- Keeps a quadcopter's propeller on its shaft, and lets the owner free it by hand once the spinner is off.
- Datum: flat top of the propeller's hub, 14.4 mm across; z up along the shaft.
- On the hub stands a spigot, 7 across and 2.7 high. A loose steel pin, 1.5 x 10, lies across shaft and spigot with its centre at z = 1.6, so its ends stick out. The spigot's slot for it is open at the top and leaves 0.2 free below the pin; the propeller can sink 0.4 on the shaft.
- The spinner above has its rim at z = 6. Two keys on it, 1.6 thick, reach down to z = 1.2 between radii 3.8 and 5, at right angles to the pin. They can block any turning.
- Lift of up to 2.5 N pushes the propeller up toward the pin, at 5,100 rpm.
- Stay within the hub's diameter.
- 400,000 a year, plus spares.

The pin carries the lift into the shaft, so the lift has to reach it. I put a ring between hub and pin, with a floor 0.85 thick that fills the gap under the pin's ends.

A slot across the floor, 2 wide and 10.5 long, lets the ring drop over the pin. A quarter turn, with the propeller pressed down to make room, then brings solid floor under it. Two stops end the turn at the pin, with 0.1 of play. Two more stand beside the spinner's keys, 0.25 clear, so the ring cannot turn back while the spinner is on.

The wall rises round the pin's ends, so the loose pin cannot slide out at speed. The ring is 13 across and 3.2 high.

Acetal slides on steel without sticking and takes repeated twisting. All shapes draw in one direction, so a simple two-part mould makes it.

The part in CadQuery (millimetres):

```python
"""Lock collar. The datum, the flat top of the propeller's hub, is at z = 34 here."""

import math
import cadquery as cq

HUB_Z = (26.5, 34)
SPIGOT_D = 7
COLLAR_TOP = 37.2
DRIVE_PIN, DRIVE_PIN_LONG, DRIVE_PIN_Z, KEY_THICK = 1.5, 10, 35.6, 1.6


def tan(degrees):
    return math.tan(math.radians(degrees))


floor, inside = DRIVE_PIN_Z - DRIVE_PIN / 2, DRIVE_PIN_LONG / 2 + 0.4
bore, outside = SPIGOT_D / 2 + 0.1, inside + 1.1

collar = (
    cq.Workplane("XZ")
    .polyline([
        (bore, HUB_Z[1]),
        (outside + (COLLAR_TOP - HUB_Z[1]) * tan(1), HUB_Z[1]),
        (outside, COLLAR_TOP),
        (inside + (COLLAR_TOP - floor) * tan(1), COLLAR_TOP),
        (inside, floor),
        (bore, floor),
    ])
    .close()
    .revolve(360, (0, 0, 0), (0, 1, 0))
)
slot = cq.Workplane("XY", origin=(0, 0, HUB_Z[1])).rect(2, 2 * (inside - 0.15)).extrude(floor - HUB_Z[1])
collar = collar.cut(slot)

# after a quarter turn one stop meets the pin, and the spinner's key drops in front of the other
stops = (
    cq.Workplane("XY", origin=(0, 0, floor))
    .moveTo(SPIGOT_D / 2 + 0.3, DRIVE_PIN / 2 + 0.1)
    .rect(inside - SPIGOT_D / 2 - 0.1, 1, centered=False)
    .moveTo(KEY_THICK / 2 + 0.25, SPIGOT_D / 2 + 0.3)
    .rect(1, inside - SPIGOT_D / 2 - 0.2, centered=False)
    .extrude(COLLAR_TOP - floor)
)
for turn in (0, 180):
    collar = collar.union(stops.rotate((0, 0, 0), (0, 0, 1), turn))

result = collar
```
